Beneath the fins of a freezer's evaporator is an open space for a defrost heater, and air from the fan would take that easy way instead of passing the fins; this part must close it at the front. Measured from the cabinet's centreline, front face and floor, the fins start at y 400 and end below at z 1868, between steel end plates whose inner faces are at x ±180. The drip tray's floor at that place rises from z 1826 at x -177 to z 1832 at x 177, and meltwater must still run rearward along it. Frost, water and a 300 W heater behind it are its surroundings, and 3,000 are made a year.

The open space is about 40 mm high beside fins 132 mm high, so nearly a quarter of the air's way would bypass them. A low wall in front of the fins closes it.

It is a U of 0.91 mm galvanised steel, laser-cut and bent twice, which stands heat and water where a plastic strip might not. The web lies 1 mm in front of the fins and overlaps their lower edge by 2 mm, so air has no straight path between them.

Below, the edge is cut on a slope that follows the tray, about 2 mm above its floor. Water runs through that gap, and little air does. At each end a 20 mm flange turns forward along the end plate and is spot-welded to it, which also ties the two plates together. The sloping part is 3 mm shorter at each end, clear of the bends.

The part in CadQuery (millimetres):

```python
"""Air dam. Keeps the air from passing under the fins; its edge follows the tray, and water runs under it."""

from math import radians, tan
import cadquery as cq

PANEL = 0.91
LAP = 20
TUBE_PITCH = 44
ROWS = 3
COLUMNS = 4
COIL_Y = 488
COIL_Z = 1934
END_X = 180
DAM_Y = COIL_Y - COLUMNS * TUBE_PITCH / 2 - 1
DAM_LOW = 1840
TRAY_X = -228
TRAY_Y = 635
TRAY_Z = 1812
TRAY_SLOPE = 3
TRAY_FALL = 1


def tray_low(x):
    """Rise of the drip tray's underside from its left end, at TRAY_X, to x."""
    return (x - TRAY_X) * tan(radians(TRAY_FALL))


def bent_block(half, depth, height, r):
    """Block from the free edges of the laps back by depth, its two rear corners rounded by r."""
    return (
        cq.Workplane("XY", origin=(0, DAM_Y - LAP, DAM_LOW))
        .box(2 * half, depth, height, centered=(True, False, False))
        .edges("|Z and >Y")
        .fillet(r)
    )


height = COIL_Z - ROWS * TUBE_PITCH / 2 + 2 - DAM_LOW
dam = bent_block(END_X, LAP, height, 2 * PANEL).cut(
    bent_block(END_X - PANEL, LAP - PANEL, height, PANEL)
)

x, z = END_X - 3, TRAY_Z + (TRAY_Y - DAM_Y) * tan(radians(TRAY_SLOPE)) + 3
apron = (
    cq.Workplane("XZ", origin=(0, DAM_Y, 0))
    .polyline([(-x, z + tray_low(-x)), (x, z + tray_low(x)), (x, DAM_LOW), (-x, DAM_LOW)])
    .close()
    .extrude(PANEL)
)

result = dam.union(apron)
```
